This piece joins the output of a robot's forearm-roll reducer to the forearm, passing 127 N m of peak torque and about 200 N m of bending, and 300 are needed a year. With the reducer's output face as datum, forward positive and angles counter-clockwise seen from the front, the output is 86 mm across with eight M5 threads on a 66 mm circle from 0° and a 4 mm dowel at 22.5°, and the fixed housing's face lies at -4; the forearm's 134 mm root meets the joint at +12, with an 84 mm bore 4 mm deep, eight M5 clearance holes on a 120 mm circle from 22.5° and a 4 mm dowel at 0°. A plastic wire-guard tube, 27 mm outside and 28 mm just behind its head, snaps in from the front, its 32 mm head 2 mm thick and its 28.7 mm barb catching 11 mm behind the head's front, and the joint's zero position must be visible at the rim, beside the fixed housing's notch at 180°.

Both joints are round and share an axis, so the piece is turned from 6061-T6 bar and then drilled. The disc is 134 mm across, like the forearm's root, and 14 mm thick.

A recess 86 mm wide and 2 mm deep centres it on the reducer, and leaves 2 mm between the disc and the fixed housing. In front, a spigot 3 mm high enters the forearm's bore with 0.04 mm play.

Eight M5 screws on the 66 mm circle have their heads sunk 6 mm, below the spigot's face. At 5 kN each and a friction of 0.12 they hold 158 N m, against 127. Bending adds about 1.5 kN to the worst one. The forearm's screws enter eight threads through the full 14 mm.

Both dowel holes are reamed through, so the pins can be pressed in on the bench. The bore steps from 28 to 30 mm at +4, where the tube's barb catches. A 6 mm notch in the rim at 180°, in line with the housing's, marks zero.

The model, in FreeCAD:

```python
"""J4 flange, between the forearm-roll reducer and the forearm.

x runs forward along the roll axis, and the reducer's output face is x = 152. Angles start at +y and turn toward +z.
"""

import math
import FreeCAD as App
import Part
from FreeCAD import Vector

X = Vector(1, 0, 0)
STOCK = 3  # how far a cutter reaches beyond the face
LEAD = 0.5  # chamfer at seats and spigots
PLAY = 0.04
CLEAR = {5: 5.5}
SINK = {5: 10}
MARK_W, MARK_DEPTH = 6, 2  # notches on both sides of a joint line up at its zero


def steps(*rings):
    """Profile corners for (diameter, from, to) rings, one after the other."""
    return [Vector(x, d / 2, 0) for d, a, b in rings for x in (a, b)]


def broken(profile, *corners, size=LEAD):
    """The profile with a chamfer at the corners of these numbers."""
    out = []
    for k, p in enumerate(profile):
        if k in corners:
            for j in (k - 1, k + 1):
                way = profile[j % len(profile)] - p
                out.append(p + way * (size / way.Length))
        else:
            out.append(p)
    return out


def circle(x, pcd, count, start=0):
    angles = [math.radians(start + 360 * k / count) for k in range(count)]
    return [Vector(x, pcd / 2 * math.cos(a), pcd / 2 * math.sin(a)) for a in angles]


def holes(at, d, depth):
    """Cutters for equal holes that go down along -x from the points at."""
    return [Part.makeCylinder(d / 2, depth + STOCK, p + X * STOCK, -X) for p in at]


J4_FACE = 152
J4_OUTPUT_D = 86
J4_DISC = (150, 164, 167)  # x of the disc's back, its front face and the spigot's face
ROOT_BORE = 84
DISC_D = 134
DISC_BORE = 28
BARB_X = 156
DISC_T = J4_DISC[1] - J4_DISC[0]

bolts = circle(J4_DISC[2], 66, 8)
DISC_BOLTS = holes(bolts, CLEAR[5], J4_DISC[2] - J4_FACE + 1) + holes(bolts, SINK[5], 6)
DISC_TAPS = holes(circle(J4_DISC[1], 120, 8, 22.5), 5, DISC_T + 1)
DISC_PIN_HOLES = (holes(circle(J4_DISC[2], 66, 1, 22.5), 4, J4_DISC[2] - J4_FACE + 1)
                  + holes(circle(J4_DISC[1], 120, 1), 4, DISC_T + 1))
# The zero notch in the rim
DISC_MARK = Part.makeCylinder(MARK_W / 2, DISC_T + 1,
                              Vector(J4_DISC[0] - 0.5, -(DISC_D / 2 - MARK_DEPTH + MARK_W / 2), 0), X)
J4_DISC_PROFILE = broken([
    Vector(J4_DISC[0], J4_OUTPUT_D / 2, 0),
    *steps((DISC_D, J4_DISC[0], J4_DISC[1]),
           (ROOT_BORE - PLAY, J4_DISC[1], J4_DISC[2]),
           (33, J4_DISC[2], J4_DISC[2] - 2),
           (DISC_BORE, J4_DISC[2] - 2, BARB_X),
           (DISC_BORE + 2, BARB_X, J4_FACE)),
    Vector(J4_FACE, J4_OUTPUT_D / 2, 0),
], 0, 1, 2, 4, 7)

profile = Part.Face(Part.makePolygon(J4_DISC_PROFILE + J4_DISC_PROFILE[:1]))
flange = profile.revolve(Vector(0, 0, 0), X, 360)
flange = flange.cut(DISC_BOLTS + DISC_TAPS + DISC_PIN_HOLES + [DISC_MARK]).removeSplitter()

result = flange
Part.show(result)
```
